The moving vertical unit of a screwdriving robot wears a hood, 244 mm high, over motor, valves and wiring. This is its right half, 60 a year: side wall and half the back, meeting the left half on the centreline. Heights are from the hood's lower edge, depths from the guide rails' seating plane. Inner plates 95 mm wide have M3 threads in their sides at depths -9 and 101 mm, heights 6 and 240 mm; the hood runs from depth -31 to 111 mm. A board support needs an M3 screw at depth 58, height 138. Coupling screws need a key from the side at depth 12, heights 39 and 55. In the back, a 56 x 30 mm cable entry, lined with a rubber grommet, is centred 6 mm left of the centreline at height 135, and a chain bracket takes M4 screws 32 mm right of it at heights 59 and 83. The bracket brings about 10 N down and 11 N sideways.

A single U would have 142 mm sides on a 98 mm back, and on an ordinary press brake the first side would strike the punch while the second is bent. So the hood is made as two angles, welded down the back, and each needs only one bend.

This half is 1.5 mm DC01 sheet, 142 mm deep, 49 mm across the back and 244 mm high. Its inner face lies on the 95 mm plates, which keep the thin sheet square.

The cable entry crosses the seam, so this half carries 22 mm of its width, with 8 mm corners. Below it are two 5.4 mm holes for pressed-in M4 nuts, because 1.5 mm sheet is too thin to tap for a bracket that is shaken.

A 40 x 66 mm opening in the side lets the key reach both coupling screws; it is larger than the key alone needs. The five M3 holes are 3.4 mm. Open edges are broken 0.3 mm before painting; those of the cable entry lie under its grommet and are left as cut.

The model, in build123d:

```python
"""Right hood half."""

import math
from build123d import *

SHEET, BEND_R, SEAM = 1.5, 1.5, 0.5
EDGE_BREAK = 0.3  # ground on the open edges of the sheets that are too large to tumble
BEAM_Z = 375
BEAM_ABOVE = 87
Z_BODY = (95, 74, 260)
Z_BODY_Z = 287
Z_TOP_H = 22
Z_COVER_Y = -31
HOOD_D, HOOD_Z, HOOD_H, HOOD_CAP_T, HOOD_SCREWS_Y = 142, 552, 244, 8, (-9, 101)
Z_TOP = Z_BODY_Z + Z_BODY[2]
CHAIN_PITCH = 50
CHAIN_H = 44
CHAIN_X = -416
CHAIN_Y = 753
CHAIN_LYING = 12
CHAIN_LOOP = (43, 66, 104, 133, 153, 168, 176, 178, 180, 180, 180)  # heading of each raised link
CHAIN_HEADINGS = (0,) * CHAIN_LYING + CHAIN_LOOP
CHAIN_PIVOTS = [(CHAIN_X + sum(CHAIN_PITCH * math.cos(math.radians(h)) for h in CHAIN_HEADINGS[:k]), CHAIN_Y,
                 BEAM_Z + BEAM_ABOVE + CHAIN_H / 2 + sum(CHAIN_PITCH * math.sin(math.radians(h)) for h in CHAIN_HEADINGS[:k]))
                for k in range(len(CHAIN_HEADINGS) + 1)]
CHAIN_FOOT = 30
BRACKET_TOP = CHAIN_PIVOTS[-1][2] - CHAIN_FOOT
HOOD_ENTRY, HOOD_ENTRY_AT, HOOD_ENTRY_R = (56, 30), (-6, CHAIN_PIVOTS[-1][2] - HOOD_Z), 8
BRACKET_SCREWS = [(x, z) for x in (-32, 32) for z in (-22, -46)]
CARRIER_STAY = (58, 690)  # its screw stands on the hood's right side
CLEARANCE = {3: 3.4, 4: 4.5, 5: 5.5, 6: 6.6, 8: 9}
DOWN = (Align.CENTER, Align.CENTER, Align.MAX)
CUT = Mode.SUBTRACT
WAYS = {"+X": (1, 0, 0), "-X": (-1, 0, 0), "+Y": (0, 1, 0), "-Y": (0, -1, 0), "+Z": (0, 0, 1), "-Z": (0, 0, -1)}


def spots(way, level, points=((0, 0),)):
    """Places on the face that looks along way, at that level; points are the other two coordinates, in x, y, z order."""
    k = "XYZ".index(way[1])
    return [Plane(origin=(*p[:k], level, *p[k:]), z_dir=WAYS[way]).location for p in points]


def bore(places, d, depth):
    with Locations(*places):
        Cylinder(d / 2, depth, align=DOWN, mode=CUT)


def side_plane(axis, level):
    """The sketch plane across an axis, with the other two coordinates in x, y, z order."""
    return {"X": Plane.YZ.offset(level), "Y": Plane.XZ.offset(-level), "Z": Plane.XY.offset(level)}[axis]


def windows(axis, span, centres, size, radius, mode=CUT):
    """Rounded rectangles along an axis; slots if the radius is half their width."""
    with BuildSketch(side_plane(axis, span[0])) as outline:
        with Locations(*centres):
            if 2 * radius >= min(size):
                SlotOverall(max(size), min(size), rotation=90 * (size[1] > size[0]))
            else:
                RectangleRounded(*size, radius)
    extrude(outline.sketch, span[1] - span[0], dir=WAYS["+" + axis], mode=mode)


def folded(axis, span, line, t=SHEET, r=BEND_R):
    """Bent sheet along an axis: one face follows the line, the thickness lies to its left."""
    line = [Vector(*p) for p in line]
    ways = [(b - a).normalized() for a, b in zip(line, line[1:])]
    lefts = [Vector(-w.Y, w.X) for w in (ways[0], *ways, ways[-1])]
    other = [p + (a + b) * (t / (1 + a.dot(b))) for p, a, b in zip(line, lefts, lefts[1:])]
    with BuildSketch(side_plane(axis, span[0])) as section:
        with BuildLine():
            Polyline(*line, *other[::-1], close=True)
        make_face()
        for k in range(1, len(line) - 1):
            outside, inside = (line[k], other[k]) if ways[k - 1].cross(ways[k]).Z > 0 else (other[k], line[k])
            fillet(section.vertices().sort_by_distance(inside)[0], r)
            fillet(section.vertices().sort_by_distance(outside)[0], r + t)
    extrude(section.sketch, span[1] - span[0], dir=WAYS["+" + axis])


def rim(sheet, near):
    """The cut edges round one side of a bent sheet: the side nearest that point."""
    faces = sheet.faces()
    side = [faces.sort_by_distance(near)[0]]
    for face in side:
        side += [f for e in face.outer_wire().edges() for f in faces
                 if f not in side and e in f.edges() and f.normal_at(e @ 0.5).dot(face.normal_at(e @ 0.5)) > 0.99]
    edges = [e for face in side for e in face.outer_wire().edges()]
    return ShapeList(e for e in edges if edges.count(e) == 1)


def break_edges(edges, size):
    if size:
        chamfer(edges, size)


HOOD_BACK = Z_COVER_Y + HOOD_D
HOOD_SCREWS_Z = (Z_TOP + Z_TOP_H / 2, HOOD_Z + HOOD_H - HOOD_CAP_T / 2)


def hood_half(half, side, edge_break):
    """The hood is too deep for one U: two angles are welded down its back"""
    x = side * (Z_BODY[0] / 2 + SHEET)
    folded("Z", (0, HOOD_H), [(x, Z_COVER_Y), (x, HOOD_BACK), (0, HOOD_BACK)][::side])
    outside = [e for e in rim(half, (x, 0, HOOD_H / 2)) if abs(e.center().X) > SEAM]
    break_edges([*outside, half.edges().sort_by_distance((0, Z_COVER_Y, HOOD_H / 2))[0]], edge_break)
    bore(spots("+X" if side > 0 else "-X", x, [(y, z - HOOD_Z) for y in HOOD_SCREWS_Y for z in HOOD_SCREWS_Z]), CLEARANCE[3], SHEET)
    windows("Y", (HOOD_BACK - SHEET, HOOD_BACK), [HOOD_ENTRY_AT], HOOD_ENTRY, HOOD_ENTRY_R)
    bore(spots("+Y", HOOD_BACK, [(a, BRACKET_TOP + z - HOOD_Z) for a, z in BRACKET_SCREWS if a * side > 0]), 5.4, SHEET)  # M4 clinch nuts


edge_break = EDGE_BREAK

with BuildPart() as half:
    hood_half(half, 1, edge_break)
    windows("X", (Z_BODY[0] / 2, Z_BODY[0] / 2 + SHEET), [(24, 62)], (40, 66), 4)
    break_edges(half.edges(Select.LAST).group_by(Axis.X)[-1], edge_break)
    bore(spots("-X", Z_BODY[0] / 2, [(CARRIER_STAY[0], CARRIER_STAY[1] - HOOD_Z)]), CLEARANCE[3], SHEET)

result = half.part
```
